- Gives grip and takes knocks on the back half of a 1.3 kg handheld tester, which may fall 1 m.
- It covers a rigid PC-ABS shell, 254.5 mm long and 129.3 mm wide at the seam. Depths run back from the seam, heights from the shell's foot.
- Above height 96 the shell ends in flat ledges at depth 21, where a module rests; these stay bare. Between them the module's bay sinks to depth 12 and runs out through the head, where it is 90 mm wide at its floor and 100 mm at the ledges.
- Below that, the shell slopes in to a back at depth 42. A battery door 83.3 mm wide covers the middle from depth 26.35 on.
- Socket surrounds stand in side openings 20.2 mm deep from the seam: heights 18.5 to 68.5 on the left, 18.5 to 74.5 on the right.
- Two screws with 5.6 mm heads are driven from behind at 47.5 mm each side, height 36.
- At each corner a strap passes two notches, 3 mm wide, 9 mm deep and 4 mm apart.
- The whole tester may be 150 mm wide. 4,000 a year.

Rubber that is glued on peels at its edges, so I inject a TPE straight over the shell while the shell sits on its core. The skin is 2 mm thick, which brings the width to 133.3 mm, well inside the 150.

The outer edges at the shoulder and the back are rounded by 4 mm, because those corners hit first and lie in the palm.

Everywhere the rubber ends, the mould's steel must shut on the rigid shell. It therefore stops square at the ledges, at the side openings and strap notches, and 0.35 mm from the door. The two screw holes widen with their draft from 7.1 to 7.5 mm through the rubber, enough for the heads. The gate goes on the seam face, which the front half hides.

The model, in CadQuery:

```python
"""Rear overmould. y runs back, with the seam at 20; z runs up, with the shell's foot at 2."""

from math import radians, tan
import cadquery as cq


def pair(x, z):
    return [(-x, z), (x, z)]


SEAM, WAIST = 20, 155
SKIN = 2
DRAFT = 1
LEAN = tan(radians(DRAFT))
GIRTH = (SEAM, 58.4, 66.65, 63, 0, 258.5, 4.5, 4.5, 13)
SHOULDER = (44, 57.5, 65.8, 62, 1.5, 256, 4.5, 4.5, 12)
HUMP = (64, 45, 47.5, 46, 13, 245, 1, 1, 7)
FOOT_SCREWS, LEDGE_SCREWS, HEAD_SCREWS = pair(47.5, 38), pair(54, 181), pair(40, 242)
CASE_SCREWS = FOOT_SCREWS + LEDGE_SCREWS + HEAD_SCREWS
BORE_D = 6.2
STRAP_EYES = [(46.5, 16, -45), (50.5, 242.5, 45)]  # centre of the corner, its direction
EYE_H = 9
BOARD_T = 1.6
MAIN_Y = 22.4
MAIN_TOP = MAIN_Y + BOARD_T
SOCKET_EDGE = 52.5
BEZEL_X = SOCKET_EDGE + 0.2
BEZEL_H = 20
BEZELS = {-1: (21, 70), 1: (21, 76)}  # z from and to on each side
BAY_Z, BAY_Y, LEDGE_Y, BAY_X = 98, 32, 41, 47.5
BAY = [(42.5, BAY_Y), (BAY_X - 0.2, 36), (BAY_X, LEDGE_Y), (80, LEDGE_Y), (80, 80)]
STEP_Z, STEP_W = 196, 2.5  # above this z the bay widens by this much on each side
DOOR_X = 42
DOOR_Y = 46


def level(y, x=0, z=0):
    return cq.Workplane("XZ", origin=(x, y, z))


def mirrored(half):
    return half + [(-u, v) for u, v in reversed(half)]


def outline(row, inset=0, deeper=0):
    y, foot, waist, head, z0, z1, bow0, bow1, r = row
    foot, waist, head, z0, z1 = foot - inset, waist - inset, head - inset, z0 + inset, z1 - inset
    wire = (
        level(y + deeper)
        .moveTo(-foot, z0 + bow0)
        .threePointArc((0, z0), (foot, z0 + bow0))
        .threePointArc((waist, WAIST), (head, z1 - bow1))
        .threePointArc((0, z1), (-head, z1 - bow1))
        .threePointArc((-waist, WAIST), (-foot, z0 + bow0))
        .close()
        .val()
    )
    return wire.fillet2D(r - inset, wire.Vertices())


def bay():
    stations = ((0, 0), (STEP_Z, 0), (STEP_Z + STEP_W, STEP_W), (300, STEP_W))
    sections = [
        cq.Wire.makePolygon(
            [cq.Vector(x, y, at) for x, y in mirrored([(x + wider, y) for x, y in BAY])],
            close=True,
        )
        for at, wider in stations
    ]
    side = (
        cq.Workplane("YZ")
        .polyline([(0, BAY_Z + BAY_Y * LEAN), (100, BAY_Z - (100 - BAY_Y) * LEAN), (100, 290), (0, 290)])
        .close()
        .extrude(100, both=True)
    )
    return cq.Workplane(obj=cq.Solid.makeLoft(sections, True)).intersect(side)


def rear_body(t, past=0):
    sections = [outline(GIRTH, t), outline(SHOULDER, t, -0.4 * t), outline(HUMP, t / 2, -t)]
    if past:
        sections.insert(0, outline(GIRTH, t, -past))
    body = cq.Workplane(obj=cq.Solid.makeLoft(sections, True))
    if not t:
        body = (
            body.edges()
            .filter(lambda e: any(abs(e.Center().y - row[0]) < 0.01 for row in (SHOULDER, HUMP)))
            .fillet(4)
        )
    return body


def side_openings(gap=0.5):
    """Notches at the seam: one for each socket bezel, and two at each corner, round the bar of a strap eye."""
    notches = cq.Workplane("XY")
    for s, (z0, z1) in BEZELS.items():
        notches = notches.union(
            level(SEAM, s * (BEZEL_X + 10), (z0 + z1) / 2)
            .rect(19, z1 - z0 + 2 * gap)
            .extrude(-(BEZEL_H + 0.2), taper=DRAFT)
        )
    for x, z, angle in STRAP_EYES:
        eye = (
            level(SEAM, x, z)
            .transformed(rotate=(0, 0, angle))
            .pushPoints([(11.5, -3.5), (11.5, 3.5)])
            .rect(8.5, 3)
            .extrude(-EYE_H, taper=DRAFT)
        )
        notches = notches.union(eye).union(eye.mirror("YZ"))
    return notches


def door_room():
    depth = 70 - DOOR_Y
    wider = depth * tan(radians(DRAFT / 2))
    return (
        level(DOOR_Y, 0, 50)
        .rect(2 * DOOR_X, 120)
        .workplane(offset=-depth)
        .rect(2 * (DOOR_X + wider), 120 + 2 * wider)
        .loft(ruled=True)
    )


def rear_skin():
    return rear_body(0).cut(bay()).cut(rear_body(SKIN, 1))


def make_rear_overmould():
    rubber = rear_skin().cut(door_room()).cut(side_openings())
    bore_y = MAIN_TOP + 2.5
    depth = 70 - bore_y
    for x, z in CASE_SCREWS:
        bore = cq.Solid.makeCone(
            BORE_D / 2,
            BORE_D / 2 + depth * LEAN,
            depth,
            cq.Vector(x, bore_y, z),
            cq.Vector(0, 1, 0),
        )
        rubber = rubber.cut(cq.Workplane(obj=bore))
    return rubber


result = make_rear_overmould()
```
